Cooling air enters a centrifuge through slots in its front wall, and a circuit board at 310 V lies right behind them. A barrier between the two must let the air by and stop a wire or screwdriver pushed straight in. Heights are from the floor, depths from the wall's inner face.
- Slots: 5.5 mm wide, from 6.3 to 26.8 mm high, in a row 284 mm long.
- Board: 250 mm wide, front edge 10.5 mm deep, underside 12 mm high. For service it slides out forward with its underside 38 mm high.
- Four board standoffs, 4.2 mm across, rise from the floor 16.5 mm deep, 22 and 119 mm to each side of the middle.
- A drip cover's skirt hangs down to 45.6 mm, 5 mm deep.
- Cabinet flanges lie on the floor from 143 mm out.
- 5 to 40 °C; 1,500 pieces a year.

The barrier stands beside 310 V, so it should insulate and not feed a fire: 1 mm flame-retardant polycarbonate. The blank is cut with a steel-rule die and bent hot once, into an L.

The upright is 35 mm high and has no openings. It ends 8 mm above the slots, so anything pushed in level meets it, and 3 mm below the board's path, so the board comes out over it. Air rises through the 7 mm between wall and upright and passes over the top, where 10.6 mm remain below the drip cover's skirt.

At 280 mm it is 15 mm wider than the board at each end and stays 3 mm clear of the cabinet's flanges. It leaves the last 2 mm of the slot row uncovered, but a straight wire there passes beside the board.

The foot has four 4.6 mm holes that drop over the standoffs. They locate it; adhesive keeps it down.

The part in OpenSCAD (millimetres):

```openscad
// Baffle. Stands unbroken behind the air slots: air goes over it, and nothing pushed straight in through them reaches the drive board.
// z = 0 is the floor; y = 0 is the middle of the board, 60.5 behind the wall's inner face, and y grows away from the wall.

$fn = 96;

SIDES = [-1, 1];
DRIVE_H = 100;
SHIELD_POSTS = [for (s = SIDES, t = SIDES) [s * 119, t * 44]];
BOARD_SCREWS = [for (s = SIDES, t = SIDES) [s * 22, t * 44]];
DRIVE_SCREWS = concat(SHIELD_POSTS, BOARD_SCREWS);
DRIP_W = 280;
DRIP_T = 1;
BAFFLE_H = 35;
BAFFLE_D = 18;  // from the middle of the upright to the edge of the foot

eps = 0.01;
front = -DRIVE_H / 2 - 3;

// Quadrant about the centre of the bend, grown by r.
module bend(t, r) {
    offset(r = r)
        translate([front + 1.5 * t, 2 * t])
            square(2 * BAFFLE_H);
}

// Section of a sheet t thick, upright and foot; the inside radius of the bend is t.
module bent(t) {
    intersection() {
        difference() {
            bend(t, 2 * t);
            bend(t, t);
        }
        translate([front - t, -t])
            square([BAFFLE_D + t, BAFFLE_H + t]);
    }
}

difference() {
    rotate([90, 0, 90])
        linear_extrude(DRIP_W, center = true)
            bent(DRIP_T);
    for (p = DRIVE_SCREWS)
        if (p[1] < 0)  // it is captive on the front standoffs
            translate([p[0], p[1], -eps])
                cylinder(r = 2.3, h = DRIP_T + 2 * eps);
}
```
